The head of a gantry gripper hangs on a bracket that carries its weight; this part ties the bracket sideways to the carriage, against about 110 N as the head accelerates. Take the centre of the gantry's vertical member as datum. The bracket offers two wall tops, level with each other, with M5 threads at x = 19 and 32, y = ±118. The walls rise higher to the left of x = 9. The carriage has M6 threads facing down at x = 41 and 119, y = ±137, 6 mm above the wall tops. Between them a bracket side rises through this level, its outer face at x = 46.3 and its ends at y = ±110. Twenty a year, indoors.

Walls and carriage face each other 6 mm apart, so a flat 6 mm plate fills the space. It is 6061-T6, cut by laser, then drilled, tumbled and anodised.

The plate is a U laid on its side. Two arms reach in to x = 10 over the wall tops, and a notch passes round the bracket's side with 1 mm to spare. Outward it runs to x = 137, and lengthwise to y = ±146, which leaves 9 mm from the M6 hole centres to the ends.

Four 5.5 mm holes take the screws down into the walls, and four 6.6 mm holes the screws up into the carriage. Their clearance absorbs small errors between bracket and carriage. Two 64 mm lightening holes sit in one half, with an 8 mm web between them.

CAD program (OpenSCAD, mm):

```openscad
// Steady plate.

$fn = 96;
eps = 0.01;

// clearance holes
CLEAR_5 = 5.5;
CLEAR_6 = 6.6;
MOUTH = 0.3;  // countersink round a hole
THICK = 10;
THIN = 6;
MEMBER = 80;  // width of the gantry's vertical member
SHOE = MEMBER + 0.6;  // between the cheeks as welded; what is left is shimmed when the head is hung
BRACKET_L = 258;
RECESS = 6;
WALL_Y = BRACKET_L / 2 - RECESS - THICK / 2;
SHOULDER_Y = 110;
STEADY_X = 137;
STEADY_ARM_X = 10;
STEADY_L = 292;
STEADY_GAP = 1;
STEADY_R = 2;
STEADY_HOLE = 64;
STEADY_HOLES = [[92, 28], [92, 100]];
STEADY_SCREWS = [for (s = [-1, 1], x = [19, 32]) [x, s * WALL_Y]];
STEADY_BOLTS = [for (s = [-1, 1], x = [41, 119]) [x, s * 137]];

notch_x = SHOE / 2 + THIN + STEADY_GAP;
notch_y = SHOULDER_Y + STEADY_GAP;

// Sinks a through hole down from the origin, countersunk at its mouth.
module hole(d, depth, mouth = MOUTH) {
    r = d / 2;
    rotate_extrude()
        polygon([
            [0, eps], [r + mouth, eps], [r + mouth, 0],
            [r, -mouth], [r, -depth - eps], [0, -depth - eps]
        ]);
}

module outline() {
    difference() {
        hull() {
            translate([STEADY_ARM_X, -STEADY_L / 2])
                square([1, STEADY_L]);
            for (s = [-1, 1])
                translate([STEADY_X - STEADY_R, s * (STEADY_L / 2 - STEADY_R)])
                    circle(STEADY_R);
        }
        translate([STEADY_ARM_X - 1, -notch_y])
            square([notch_x - STEADY_ARM_X + 1, 2 * notch_y]);
        for (p = STEADY_BOLTS)
            translate(p) circle(d = CLEAR_6);
        for (p = STEADY_HOLES)
            translate(p) circle(d = STEADY_HOLE, $fn = 192);
    }
}

difference() {
    linear_extrude(THIN) outline();
    for (p = STEADY_SCREWS)
        translate([p[0], p[1], THIN]) hole(CLEAR_5, THIN);
}
```
